Two chains meet inside a rover's hull at a motor's sprocket, whose shaft comes in from the hull's middle, and this part keeps the cables above from falling into them, over a gap of 258 mm between two fixed guards. Take the guards' top as height zero, the hull wall's inner face as depth zero and the middle of the gap as length zero: the guards reach from 4 to 74 mm deep, the chains stay at least 15 mm below them, and the wall has two M5 threads at ±110 mm, 10.5 mm up. The part carries only tied-down cables, comes off whenever a chain is opened, and is slid in lengthwise under a bar that crosses 17.5 mm above the guards; 24 are needed a year.

It only has to bear some cables and come off easily, so it is a lid of 1.5 mm 5052, laser-cut and folded. At 290 mm long it laps each guard by 16 mm and rests there. It is as wide as the guards, so both chains are covered.

Two tabs, 30 mm wide, reach across the 4 mm gap to the wall and turn up it. They are cut from the same blank, so there is nothing to weld. Each has a 5.5 mm hole for the M5 thread. The tabs end 16.5 mm above the guards, 1 mm under the bar, which lets the whole part slide beneath it. That still leaves 3 mm of metal over each hole. The inner edge has no skirt, because the motor's shaft comes in from that side. The bends have a 2 mm inside radius, which 5052 takes without cracking.

CAD program (CadQuery, mm):

```python
"""Chain cover. It is drawn where it stands in the rover: the guards' top lies at z = 309.5 and the wall's inner face at y = 176,
with depth running toward -y. x = 0 is the middle of the gap."""

import cadquery as cq

GUARD_Y = (102, 172)
GUARD_Z = (160, 309.5)
GUARD_T = 1.5
GUARD_R = 2
GUARD_TAB = (30, 326)
GUARD_SCREW_Z = 320
COVER_L = 290
COVER_TAB_X = 110
HULL_Y = 186
SIDE_T = 10
INNER_Y = HULL_Y - SIDE_T
CLEAR = {2.5: 2.9, 3: 3.4, 4: 4.5, 5: 5.5, 6: 6.6, 8: 9, 10: 11}

length = COVER_L
tab_x = COVER_TAB_X
top = GUARD_Z[1] + GUARD_T

(inner, outer), (tab_w, tab_top), under = GUARD_Y, GUARD_TAB, top - GUARD_T
bend = GUARD_R + GUARD_T

guard = cq.Workplane("XY", origin=(0, inner, under)).box(
    length, outer - inner, GUARD_T, centered=(True, False, False)
)

for x in (tab_x, -tab_x):
    tab = (
        cq.Workplane("YZ", origin=(x, 0, 0))
        .moveTo(outer, under)
        .lineTo(INNER_Y - bend, under)
        .tangentArcPoint((INNER_Y, under + bend), relative=False)
        .lineTo(INNER_Y, tab_top)
        .lineTo(INNER_Y - GUARD_T, tab_top)
        .lineTo(INNER_Y - GUARD_T, under + bend)
        .tangentArcPoint((INNER_Y - bend, top), relative=False)
        .lineTo(outer, top)
        .close()
        .extrude(tab_w / 2, both=True)
    )
    guard = guard.union(tab)

screws = (
    cq.Workplane("XZ", origin=(0, INNER_Y, 0))
    .pushPoints([(tab_x, GUARD_SCREW_Z), (-tab_x, GUARD_SCREW_Z)])
    .circle(CLEAR[5] / 2)
    .extrude(GUARD_T)
)

result = guard.cut(screws)
```
